The controls of a circuit breaker reach forward through its cubicle's door. A hood round them carries the front cover; this part is the hood's left half, side and top. The underside stays open. Take x right from the centre, y rearward, z up.

The hood bridges from the cover's inner face at y = -12.5 to the front panel at y = 87. The cover takes M4 screws from the front at x = -75, z = 86 and 276. The panel has M5 nuts at x = -104, z = 110 and 272. The right half meets this one at x = 0.

A shield slides 72 mm along the outside. Its opening has its edges at x = -92.5 and z = 295.5, with a toe at z = 73.5 under the side wall. Its guide tabs run back to the panel at z = 75 to 97 and 205 to 227. A spring cup of 26 mm diameter sits on the panel at x = -115, z = 174.

Loads are light. Indoors, visible, 2,000 a year.

The outside of this half is a slideway, so its faces follow the shield's opening with 0.5 mm of play: side wall at x = -92, roof at z = 295, lower edge at z = 74. One long bend joins roof and wall. The roof ends 0.25 mm short of the centre, so the two halves cannot clash.

It is laser-cut from 2 mm DC01 and folded, which needs no die at 2,000 a year, then painted.

Two tabs, 14 mm wide, turn inward behind the cover. An M4 thread would have under three turns in 2 mm sheet, so they have 5.4 mm holes for clinch nuts.

At the panel two flanges turn outward, with 5.5 mm holes for the M5 screws. They occupy only z = 98 to 158 and 250 to 284. That leaves the shield's tabs free to reach the panel, and clears the spring cup by 3 mm.

CAD program (build123d, mm):

```python
"""Left sleeve half."""

import math
from build123d import *

CLEAR = {3: 3.4, 4: 4.5, 5: 5.5, 6: 6.6, 8: 9, 10: 11}
CLINCH = {4: (5.4, 7.9, 2), 5: (6.4, 8.7, 2), 6: (8.7, 11, 4)}  # clinch nuts by thread: hole, outside, height
SHEET = 3
FRAME_Y = 84
PANEL_Y = FRAME_Y + SHEET
FACE_Y = -14
COVER_T = 1.5
FACE_IN = FACE_Y + COVER_T
SLEEVE_HALF, SLEEVE_Z, SLEEVE_T = 92, (74, 295), 2
COVER_SCREWS = [(x, z) for x in (-75, 75) for z in (86, 276)]
SLEEVE_SCREWS = [(x, z) for x in (-104, 104) for z in (110, 272)]


def front(y):
    """Sketch in (x, z); it extrudes toward -y."""
    return Plane.XZ.offset(-y)


def level(z):
    return Plane.XY.offset(z)


def outline(plane, *polygons):
    """Polygons of corners (u, v) or (u, v, radius)."""
    with BuildSketch(plane) as sketch:
        for corners in polygons:
            spots, rounds = [Vector(c[0], c[1]) for c in corners], []
            for k, (corner, spot) in enumerate(zip(corners, spots)):
                radius = corner[2] if len(corner) > 2 else 0
                back, on = (spots[k - 1] - spot).normalized(), (spots[(k + 1) % len(spots)] - spot).normalized()
                half = math.radians(back.get_angle(on)) / 2
                reach = radius / math.tan(half)
                rounds.append([spot + back * reach, spot + (back + on).normalized() * (radius / math.sin(half) - radius), spot + on * reach] if radius else [spot])
            with BuildLine():
                for k, arc in enumerate(rounds):
                    if (arc[0] - rounds[k - 1][-1]).length > 1e-6:
                        Line(rounds[k - 1][-1], arc[0])
                    if len(arc) == 3:
                        ThreePointArc(*arc)
            make_face()
    return sketch.sketch


def discs(plane, places, diameter):
    with BuildSketch(plane) as sketch:
        with Locations(*places):
            Circle(diameter / 2)
    return sketch.sketch


def holes(plane, places, diameter, depth):
    extrude(discs(plane, places, diameter), depth, mode=Mode.SUBTRACT)


def folded(plane, path, thickness, radius=None):
    """The section of a sheet that is bent along its middle line."""
    radius, spots, faces = radius or thickness, [Vector(*p) for p in path], {1: [], -1: []}
    ways = [(b - a).normalized() for a, b in zip(spots, spots[1:])]
    for spot, before, after in zip(spots, [ways[0], *ways], [*ways, ways[-1]]):
        mitre, bend = Vector(-before.Y - after.Y, before.X + after.X) / (1 + before.dot(after)), before.cross(after).Z
        for hand, corners in faces.items():
            corner = spot + mitre * (hand * thickness / 2)
            corners.append((corner.X, corner.Y, 0 if abs(bend) < 1e-9 else radius if bend * hand > 0 else radius + thickness))
    return outline(plane, faces[1] + faces[-1][::-1])


hand = -1

wall, roof = SLEEVE_HALF - SLEEVE_T / 2, SLEEVE_Z[1] - SLEEVE_T / 2
tab, flange = FACE_IN + SLEEVE_T / 2, PANEL_Y - SLEEVE_T / 2
with BuildPart() as sleeve:
    extrude(folded(front(PANEL_Y - 6), [(0.25, roof), (wall, roof), (wall, SLEEVE_Z[0])], SLEEVE_T), PANEL_Y - FACE_IN - 12)
    for z in {z for _, z in COVER_SCREWS}:
        extrude(folded(level(z), [(wall, 0), (wall, tab), (68, tab)], SLEEVE_T), 7, both=True)
    for foot, height in ((98, 60), (250, 34)):
        extrude(folded(level(foot), [(wall, 70), (wall, flange), (112, flange)], SLEEVE_T), height)
    holes(front(FACE_IN), COVER_SCREWS, CLINCH[4][0], -SLEEVE_T)
    holes(front(PANEL_Y), SLEEVE_SCREWS, CLEAR[5], SLEEVE_T)
    if hand < 0:
        mirror(about=Plane.YZ, mode=Mode.REPLACE)

result = sleeve.part
```
